This post carries the rear bearing of a waffle iron turned half a turn by hand. Wires climb inside and twist with it.

Datum: the turning axis and the bearing's front face; depths run backward.
- Base: deck 111 mm below the axis. Plinth 178.5 × 49.2 × 3 mm, centred 25.5 mm deep. M4 screws from below at 93.5 mm each side, 11 and 40 mm deep, reaching 7 mm in.
- Bearing: 35 mm cylinder, 23.5 mm long. Its flange lies at axis height, with M4 screws 26 mm each side, 13 mm deep. A lump hangs 24 mm below the axis.
- Behind it a lug sweeps a 32 mm radius below the axis, 23.9 to 26.4 mm deep.
- A cap closes the top at axis height. Its 7.5 mm bosses stand 56 mm each side, 24 mm deep, with M4 screws from below.
- Outside a 16 mm radius, the turning iron stays 2.5 mm in front of the datum.
- Loads: 205 N down on the bearing; 5 N·m of twist.
- Wiped wet daily; visible. 8,000 a year.

A tall hollow post with a finished outside suits die casting at 8,000 a year. I use aluminium A380 with 2.5 mm walls and a satin finish.

The post is 200 mm wide at the foot and tapers to 162 mm at the axis. The wide foot keeps the screws lightly loaded: 5 N·m over 187 mm is 27 N. Four bosses run out into the sloping sides, and the hollow foot drops over the plinth.

The inside stays open from the base up, so the wires can share their twist over a long free length. A 3 mm deck closes the top at axis height. Two joined openings in it let the bearing's lump, the lug and the wires through. Ribs 12 and 6 mm deep stiffen the deck beside them.

The front wall has a half-round seat, 0.15 mm larger in radius than the bearing. Two bosses under the deck take the bearing's M4 screws. The cap's bosses stand on solid deck, so its screws clamp metal to metal.

The model, in FreeCAD:

```python
"""Rear tower. z runs up and y backward; the turning axis lies at x = 0, z = 179, the bearing's front face at y = 142."""

import FreeCAD as App
import Part
from FreeCAD import Vector
from math import copysign, cos, hypot, radians, tan

WALL = 2.5
EDGE = 4
DECK_Z = 68
AXIS_Z = 179
REAR = dict(foot=100, shoulder=(79, 191), y=(140, 195), draft=(1.5, 1))
SCREW_INSET, TOWER_BOSS = 6.5, 7.5  # the tower is screwed down by bosses in its foot
REAR_SCREWS = [(s * (REAR["foot"] - SCREW_INSET), y) for y in (153, 182) for s in (-1, 1)]
REAR_CAP_SCREWS = [(-56, 166), (56, 166)]
SHELF_Z = AXIS_Z - 3
BLOCK_D = 35
BLOCK_SCREWS = [(-26, 155), (26, 155)]
UP, DOWN = Vector(0, 0, 1), Vector(0, 0, -1)
PITCH = {2.5: 0.45, 3: 0.5, 4: 0.7, 5: 0.8}


def tapped(at, along, size, depth):
    return dict(at=Vector(*at), along=along, d=size - PITCH[size], depth=depth + 3.5 * PITCH[size], tap=size, tap_depth=depth)


REAR_TOWER_HOLES = [*(tapped((*p, DECK_Z), UP, 4, 8.5) for p in REAR_SCREWS), *(tapped((*p, AXIS_Z), DOWN, 4, 11) for p in BLOCK_SCREWS)]


def bore(hole):
    """The room that drill and tap take."""
    at, along = hole["at"], hole["along"]
    r, depth, tap_depth = hole["d"] / 2, hole["depth"], hole["tap_depth"]
    thread = Part.makeCylinder(hole["tap"] / 2, tap_depth + 0.5, at - along * 0.5, along)
    drill = Part.makeCylinder(r, depth - tap_depth, at + along * tap_depth, along)
    tip = Part.makeCone(r, 0, 0.6 * r, at + along * depth, along)
    return thread.multiFuse([drill, tip])


def peg(d, z0, z1, draft, at=(0, 0)):
    """A round form, d across at z0, that narrows toward z1; a negative draft widens it."""
    return Part.makeCone(d / 2, d / 2 - (z1 - z0) * tan(radians(draft)), z1 - z0, Vector(*at, z0))


def rectangle(x0, x1, y0, y1, z, r=0):
    """A level rectangular wire with corners r."""
    if not r:
        corners = [Vector(x0, y0, z), Vector(x1, y0, z), Vector(x1, y1, z), Vector(x0, y1, z)]
        return Part.makePolygon(corners + corners[:1])
    arcs = [
        Part.makeCircle(r, Vector(x1 - r, y1 - r, z), UP, 0, 90),
        Part.makeCircle(r, Vector(x0 + r, y1 - r, z), UP, 90, 180),
        Part.makeCircle(r, Vector(x0 + r, y0 + r, z), UP, 180, 270),
        Part.makeCircle(r, Vector(x1 - r, y0 + r, z), UP, 270, 360),
    ]
    edges = []
    for arc, following in zip(arcs, arcs[1:] + arcs[:1]):
        start, end = arc.valueAt(arc.LastParameter), following.valueAt(following.FirstParameter)
        edges += [arc, Part.makeLine(start, end)]
    return Part.Wire(edges)


def block(w, d, z0, z1, draft, r=0, at=(0, 0)):
    """A rectangular form with corners r, w x d at z0, that narrows toward z1."""
    x, y = at
    sections = []
    for z in (z0, z1):
        inset = abs(z - z0) * tan(radians(draft))
        a, b = w / 2 - inset, d / 2 - inset
        sections.append(rectangle(x - a, x + a, y - b, y + b, z, r - inset if r else 0))
    return Part.makeLoft(sections, True, True)


def tower_faces(tower, z, wall=0):
    """y of a tower's front and back at height z, or of the faces one wall inside them."""
    return [
        y + s * ((z - DECK_Z) * tan(radians(a)) + wall / cos(radians(a)))
        for y, a, s in zip(tower["y"], tower["draft"], (1, -1))
    ]


def tower_form(tower, z0, z1, wall=0):
    """The outside of a tower from z0 to z1, below its shoulder, or the room one wall inside it."""
    shoulder_x, shoulder_z = tower["shoulder"]
    slope = (tower["foot"] - shoulder_x) / (shoulder_z - DECK_Z)
    sections = []
    for z in (z0, z1):
        x = tower["foot"] - slope * (z - DECK_Z) - wall * hypot(1, slope)
        front, back = tower_faces(tower, z, wall)
        sections.append(rectangle(-x, x, front, back, z))
    form = Part.makeLoft(sections, True, True)
    corners = [e for e in form.Edges if abs(e.Vertexes[0].Z - e.Vertexes[1].Z) > 1]
    return form.makeFillet(EDGE - wall, corners)


def rear_room():
    """The room under the rear tower's deck."""
    room = tower_form(REAR, DECK_Z - 5, SHELF_Z, WALL)
    # The bosses stand on the base and run out in the tower's sloping sides.
    for x, y in REAR_SCREWS:
        room = room.cut(block(2 * TOWER_BOSS, TOWER_BOSS, DECK_Z - 1, DECK_Z + 60, -1, 3, (x + copysign(TOWER_BOSS / 2, x), y)))
    for s in (-1, 1):  # ribs that carry the bearing's load from the deck into the walls
        room = room.cut(block(3, 70, SHELF_Z, SHELF_Z - 12, 2, 0, (s * 37, 168)))
        room = room.cut(block(3, 16, SHELF_Z, SHELF_Z - 6, 2, 0, (s * BLOCK_SCREWS[1][0], 144)))
    return room


block_seat = Part.makeCylinder(BLOCK_D / 2 + 0.15, 20, Vector(0, 150, AXIS_Z), Vector(0, -1, 0))

tower = tower_form(REAR, DECK_Z, AXIS_Z).cut(rear_room()).cut(block_seat)
for p in BLOCK_SCREWS:  # bosses under the deck for the bearing's screws
    tower = tower.fuse(peg(8, AXIS_Z - 9, AXIS_Z - 1, -3, p))
tower = tower.removeSplitter()
tower = tower.cut(block(38, 20, AXIS_Z, SHELF_Z, 5, 2, (0, 157))).cut(block(68, 25, AXIS_Z, SHELF_Z, 5, 2, (0, 176)))
for p in REAR_CAP_SCREWS:
    tower = tower.cut(peg(4.5, SHELF_Z, AXIS_Z, -3, p))
for hole in REAR_TOWER_HOLES:
    tower = tower.cut(bore(hole))

result = tower.removeSplitter()
Part.show(result)
```
